Design the front piece of a toy gearmotor. It mounts the motor and supports its output shaft. Datum: the output face on the motor's axis; distances run rearward.
- Four pin holes 8 mm from the axis, above, below, left and right: 4.9 mm, with 6.2 x 0.8 mm recesses. Pins reach 7.7 mm in.
- The shaft is 6.8 mm across and turns at 405 rpm; its 14.6 mm flange starts at 8.3 mm.
- The 24 mm housing starts at 10 mm, with a 21.7 mm spigot forward to 8.3 mm and a flat 10.9 mm below the axis.
- The housing has two seats, at 45 degrees either side of the top, 10.7 mm from the axis; they narrow from 9.3 mm wide at 10 mm to 6.3 mm at 13 mm. Each ends at 18.1 mm in an undercut 0.5 mm deep and 1.8 mm long. In front of each seat the spigot is cut flat, 10.2 mm from the axis.
- The motor, 48 mm long, must also lie flat on its underside.
- Stall torque 0.11 N m; 20,000 a year.

One ABS moulding does the mounting, the bearing and the closing of the motor. The bearing is a 7.0 mm bore at its narrowest. A boss carries it back to 8.2 mm, leaving the shaft's flange 0.1 mm of play. The wall behind the pin holes ends at 7 mm, so the pins' lips open into free space and stop 0.6 mm short of the flange.

Two tabs, 1.2 mm thick, reach back into the housing's seats, and their 0.5 mm barbs drop into the undercuts. Bending by 0.4 mm over about 6.6 mm strains them by 1.5 × 1.2 × 0.4 / 6.6² = 1.7 percent, acceptable for ABS in a joint that is closed once.

A base plate 15.8 mm wide runs back along the full 48 mm, so the motor lies flat. The face is cored 5.8 mm deep, with 1.2 mm walls, to avoid sinks. Round pockets alone would leave the two lower corners, beside the base, solid and up to 3.4 mm thick, and they would sink. So the pockets run on into both corners, to 1.2 mm from the outline, and outside the motor's 24 mm circle go 8.8 mm deep. In the mould the piece lies turned by 45 degrees, so that slides can pass behind the barbs.

CAD program (CadQuery, mm):

```python
"""Motor nose. Pin holes and output bearing, with the base plate and two snap tabs.
The output face is z = 0 on the motor's axis; rearward is -z, and y is up."""

from math import cos, radians, sin, sqrt, tan
import cadquery as cq

PITCH = 8
DRAFT = 0.5
CORE_DRAFT = 1
CORE_SLOPE = tan(radians(CORE_DRAFT))
BEAM_H = 7.8
HOLE_D = 4.9
RECESS_D, RECESS_H = 6.2, 0.8
RING_D = 7.2
WALL = 1.2
LEAD_IN = 0.4
END_PLAY = 0.1
MOTOR_D, MOTOR_L = 24, 48
NOSE_L, NOSE_WALL, NOSE_BORE = 10, 7, 22
NOSE_POCKET_H = 5.8
BASE_W, BASE_Y, BASE_H, BASE_LIP = 15.8, -12.6, 1.6, 0.9
TAB_ANGLES = (45, 135)
TAB_R, TAB_ROOT, TAB_TIP, TAB_END = 10.8, 10, 6, 18
BARB_H, BARB_L = 0.5, 1.6
SCOOP_W, SCOOP_Z, SCOOP_H = 4.4, -5, 0.6
RUN_PLAY = 0.2
OUTPUT_D, OUTPUT_L = 6.8, 8.3


def polar(r, angle):
    return r * cos(radians(angle)), r * sin(radians(angle)), 0


def turned(*profile):
    """A solid of revolution about z, from (radius, z) corners."""
    return cq.Workplane("XZ").polyline(profile).close().revolve(360, (0, 0), (0, 1))


def mirrored(*profile):
    """A profile that ends on z = 0, continued below it."""
    return (*profile, *((r, -z) for r, z in reversed(profile) if z))


def pin_hole():
    """The system's pin hole, with a recess at each mouth for a pin's collar or lip."""
    floor = BEAM_H / 2 - RECESS_H
    return turned(*mirrored((0, PITCH / 2), (RECESS_D / 2, PITCH / 2), (RECESS_D / 2, floor), (HOLE_D / 2 + floor * CORE_SLOPE, floor), (HOLE_D / 2, 0)))


def tab_plane(angle, r):
    """Flat on the motor's side, facing outward: its x runs round the motor, its y along the axis."""
    return cq.Plane(polar(r, angle), polar(1, angle + 90), polar(1, angle))


r, top = MOTOR_D / 2, BASE_Y + BASE_H
meet = -sqrt(r**2 - (BASE_W / 2) ** 2)
front = (
    cq.Workplane("XY", origin=(0, 0, -NOSE_L))
    .moveTo(-BASE_W / 2, BASE_Y)
    .lineTo(BASE_W / 2, BASE_Y)
    .lineTo(BASE_W / 2, meet)
    .threePointArc((0, r), (-BASE_W / 2, meet))
    .close()
    .extrude(NOSE_L, taper=CORE_DRAFT)
    .faces(">Z")
    .edges()
    .chamfer(LEAD_IN)
)

lip = BASE_W / 2 - WALL - 0.2
half = [(BASE_W / 2, BASE_Y), (BASE_W / 2, top + BASE_LIP + 0.8), (lip - 1.6, top)]
outline = cq.Wire.makePolygon([cq.Vector(x, y, -NOSE_L) for x, y in (*half, *((-x, y) for x, y in reversed(half)))], close=True)
base_l = MOTOR_L - NOSE_L
end = outline.offset2D(-base_l * tan(radians(DRAFT)), "intersection")[0].translate(cq.Vector(0, 0, -base_l))
base = cq.Workplane(obj=cq.Solid.makeLoft([outline, end], True))

pockets = (
    cq.Workplane("XY")
    .circle(r - WALL)
    .extrude(-NOSE_POCKET_H, taper=CORE_DRAFT)
    .cut(cq.Workplane("XY").circle(OUTPUT_D / 2 + 1.6).extrude(-NOSE_POCKET_H, taper=-CORE_DRAFT))
    .cut(cq.Workplane("XY").polarArray(PITCH, 0, 360, 4).circle(RING_D / 2).extrude(-NOSE_POCKET_H, taper=-CORE_DRAFT))
)

# the pockets run on into both lower corners, and go deeper outside the motor's circle
x, y = BASE_W / 2 - WALL, BASE_Y + WALL
deep = -NOSE_POCKET_H - NOSE_L
corners = (
    cq.Workplane("XY")
    .polyline([(x, y), (x, y / 2), (x - 4, y)])  # clear of the pin holes' rings
    .close()
    .extrude(-(NOSE_L - WALL), taper=CORE_DRAFT)
    .cut(turned((0, -NOSE_POCKET_H), (r, -NOSE_POCKET_H), (r + NOSE_L * CORE_SLOPE, deep), (0, deep)))
    .mirror("YZ", union=True)
)

root, tip = TAB_ROOT / 2, TAB_TIP / 2
tab = (
    cq.Workplane("XY")
    .polyline([(root, 1 - NOSE_L), (-root, 1 - NOSE_L), (-tip, -NOSE_L - 3), (0.1 - tip, -TAB_END), (tip - 0.1, -TAB_END), (tip, -NOSE_L - 3)])
    .close()
    .extrude(WALL)
    .intersect(
        cq.Workplane("YZ")
        .polyline([(1 - NOSE_L, 0), (1 - NOSE_L, WALL), (-TAB_END, WALL - (TAB_END + 1 - NOSE_L) * CORE_SLOPE), (-TAB_END, 0)])
        .close()
        .extrude(TAB_ROOT, both=True)
    )
)

part = front.union(base)
for angle in TAB_ANGLES:
    side = tab_plane(angle, TAB_R)
    barb = (
        cq.Workplane(cq.Plane(side.origin, -side.zDir, side.xDir))
        .polyline([(0, -TAB_END), (BARB_H, BARB_L - TAB_END - 0.4), (BARB_H, BARB_L - TAB_END), (0, BARB_L - TAB_END)])
        .close()
        .extrude(TAB_TIP / 2 - 0.2, both=True)
    )
    scoop = (  # the scoop at the tab's root
        cq.Workplane(cq.Plane(polar(r, angle), -side.zDir, side.xDir))
        .polyline([(0, SCOOP_Z), (SCOOP_H, 2 - NOSE_L), (0, 0.4 - NOSE_L), (-1, 0.4 - NOSE_L), (-1, SCOOP_Z)])
        .close()
        .extrude(SCOOP_W / 2, both=True)
    )
    part = part.union(cq.Workplane(obj=tab.val().moved(cq.Location(side)))).union(barb).cut(scoop)

part = part.cut(cq.Workplane("XY", origin=(0, 0, -NOSE_L)).circle(NOSE_BORE / 2).extrude(NOSE_L - NOSE_WALL))
for angle in TAB_ANGLES:
    part = part.union(
        cq.Workplane(tab_plane(angle, TAB_R - BARB_H))
        .center(0, -(NOSE_L + NOSE_WALL) / 2)
        .rect(TAB_TIP, NOSE_L - NOSE_WALL)
        .extrude(BARB_H + 0.3)
    )
part = part.union(
    cq.Workplane("XY", origin=(0, 0, END_PLAY - OUTPUT_L))
    .circle((OUTPUT_D + 2.8) / 2)
    .extrude(OUTPUT_L - END_PLAY - NOSE_WALL)
)
part = part.cut(pockets).cut(corners)

bore = (OUTPUT_D + RUN_PLAY) / 2
part = part.cut(
    turned(*mirrored((0, NOSE_L / 2), (bore + NOSE_L / 2 * CORE_SLOPE, NOSE_L / 2), (bore, 0))).translate((0, 0, -BEAM_H / 2))
)
for angle in (0, 90, 180, 270):
    px, py, _ = polar(PITCH, angle)
    part = part.cut(pin_hole().translate((px, py, -BEAM_H / 2)))

result = part
```
